A motor lifts the cargo lid of a delivery robot through a link, and one piece must join that link to the lid's aluminium hinge bar, whose nose is 32 mm across. From the hinge line, with the lid shut, the link's M5 pin stands at a radius of 40 mm, 65° above straight ahead; the piece turns forward and down with the lid through 85°, passing a slot 15 mm wide that it shares with the link and the pin's head, 6 mm together. The link brings up to 580 N, and if someone pushes the open lid on with 100 N at its edge, 469 mm out, the piece must stop it at 88° on a level flange that lies 42 mm below the hinge line and is flat from 33.5 mm ahead of it; it works in the wet, and 300 a year are needed.

Lever and stop can be one flat plate, since both loads lie in its plane. I laser cut it from 6 mm 5052-H32, which welds to the bar and leaves room in the slot. The M5 thread gets its full 6 mm.

A foot of 20 mm radius wraps the nose over 120°, so the weld is long and the bar's wall isn't loaded at one point. The arm is 14 mm wide and slightly bowed.

A horn 9 mm wide grows from the arm. At 88° it stands upright and meets the flange's flat, beyond the bend, 33.5 to 37 mm ahead of the hinge line, where its rounded corner begins. A push of 100 N × 469 mm = 47 Nm makes 1.33 kN there, or 63 MPa over 3.5 × 6 mm. The arm beside the foot then bends with 1.33 kN × 17 mm = 22.6 Nm. A wedge widens it to 18 mm there, which keeps it to about 70 MPa, because the weld's heat leaves this sheet only some 90 MPa.

The part in CadQuery (millimetres):

```python
"""Lid lever. Its foot is welded round the hinge bar's nose, over a spoke inside it. x runs from the hinge line to the link's pin, and y forward and down when the lid is shut.
Its horn lands on the level flange when a hand pushes the open lid on."""

import math
import cadquery as cq

BULKHEAD_TOP = 592
GAP = 0.5
HOOD_X = 122
RIM_T = 3
LID_TOP = 638
LID_T = 20
LID_OPEN = 85
HINGE_R = 16
HINGE_GAP = 2.5
LID_UNDER = LID_TOP - LID_T
HINGE = (HOOD_X - GAP - RIM_T - HINGE_GAP - HINGE_R, LID_UNDER + HINGE_R)
LID_LEVER_R = 40
LID_LEVER_ANGLE = 65
LID_LEVER_T = 6
LID_LEVER_W, LID_LEVER_BOW, LID_LEVER_FOOT = 14, 3, (20, 75, 45)  # the foot's radius, and the degrees that it wraps behind and ahead
LID_STOP, LID_HORN = LID_OPEN + 3, (29, 38)  # at the stop the horn's two edges stand so far ahead of the hinge line


def polar(radius, angle, x=0):
    """A point at a radius and an angle from a centre on the x axis."""
    return (x + radius * math.cos(math.radians(angle)), radius * math.sin(math.radians(angle)))


def upright_edge(body, x, y):
    """The upright edge nearest to a point of the outline."""
    return body.edges("|Z").edges(cq.selectors.NearestToPointSelector((x, y, LID_LEVER_T / 2)))


(foot, behind, ahead), (near, far), drop = LID_LEVER_FOOT, LID_HORN, HINGE[1] - BULKHEAD_TOP
tip = polar(LID_LEVER_R, LID_STOP - LID_LEVER_ANGLE)
half = LID_LEVER_W / 2
turn = math.degrees(math.acos((foot - half) / LID_LEVER_R))  # where the straight lower edge touches the foot and the pin's end
lean = 2 * math.degrees(math.atan(LID_LEVER_BOW / (LID_LEVER_R / 2)))  # the bowed upper edge's slope at its ends

# the arm, with the part of the foot behind it
lever = (
    cq.Workplane("XY")
    .lineTo(*polar(foot, -behind))
    .threePointArc(polar(foot, -(behind + turn) / 2), polar(foot, -turn))
    .lineTo(*polar(half, -turn, LID_LEVER_R))
    .threePointArc((LID_LEVER_R + half, 0), polar(half, 90 + lean, LID_LEVER_R))
    .threePointArc((LID_LEVER_R / 2, half - LID_LEVER_BOW), polar(half, 90 - lean))
    .close()
    .extrude(LID_LEVER_T)
)

# the part of the foot ahead
foot_ahead = (
    cq.Workplane("XY")
    .lineTo(foot, 0)
    .threePointArc(polar(foot, ahead / 2), polar(foot, ahead))
    .close()
    .extrude(LID_LEVER_T)
)
lever = upright_edge(lever.union(foot_ahead), foot, half).fillet(5)

# the horn
horn = (
    cq.Workplane("XY")
    .box(far - near, drop - tip[1], LID_LEVER_T, centered=False)
    .edges("|Z")
    .fillet(1)
    .translate((near, tip[1], 0))
    .rotate((0, 0, 0), (0, 0, 1), LID_LEVER_ANGLE - LID_STOP)
)
lever = upright_edge(lever.union(horn), near, half).fillet(3)

# the hinge bar's nose and the link's pin
lever = lever.cut(cq.Workplane("XY").circle(HINGE_R).extrude(LID_LEVER_T))
lever = lever.cut(cq.Workplane("XY").center(LID_LEVER_R, 0).circle(2.5).extrude(LID_LEVER_T))

result = lever
```
